Between a signal tower's pole and the housing on top of it, water must be kept out of the cable way. The housing has a round recess, 22.8 mm in diameter and 1.2 mm deep, with a 16 mm cable opening in its floor. The pole's flat end, 19 mm inside and 25 mm outside, is pushed against the recess and stops on the hard shoulder round it. Inside the pole stands a PVC liner, 18 mm outside and 16 mm inside, which ends 0.5 mm below the pole's end. The seal to be designed fills this recess. It is fitted once, stays squeezed for the life of the tower, and sees IP66 washdown at -30 to +60 °C. Yearly need: 20,000.

The shoulder fixes the squeezed height at 1.2 mm, so the sheet thickness sets the squeeze. With 1.5 mm EPDM it is 0.3 / 1.5 = 20%, and EPDM keeps its spring in water and cold.

A flat ring can be cut from sheet with a steel-rule die. Its outside diameter of 22.4 mm leaves 0.2 mm all round in the recess, some room for the rubber to spread. The rest spreads inward.

The pole presses only on the part beyond 19 mm diameter, a band 1.7 mm wide. A ring that narrow would be flimsy to cut and to lay in, so the bore is 16 mm. That makes the ring 3.2 mm wide and leaves the cable opening clear.

The part in OpenSCAD (millimetres):

```openscad
// Pole washer.

$fn = 96;

cord = 1.5;
liner_d = 18;
liner_wall = 1;
washer_d = 22.4;
washer_bore = liner_d - 2 * liner_wall;

eps = 0.01;

module washer(outer, bore, height) {
    difference() {
        cylinder(d = outer, h = height);
        translate([0, 0, -eps])
            cylinder(d = bore, h = height + 2 * eps);
    }
}

washer(washer_d, washer_bore, cord);
```
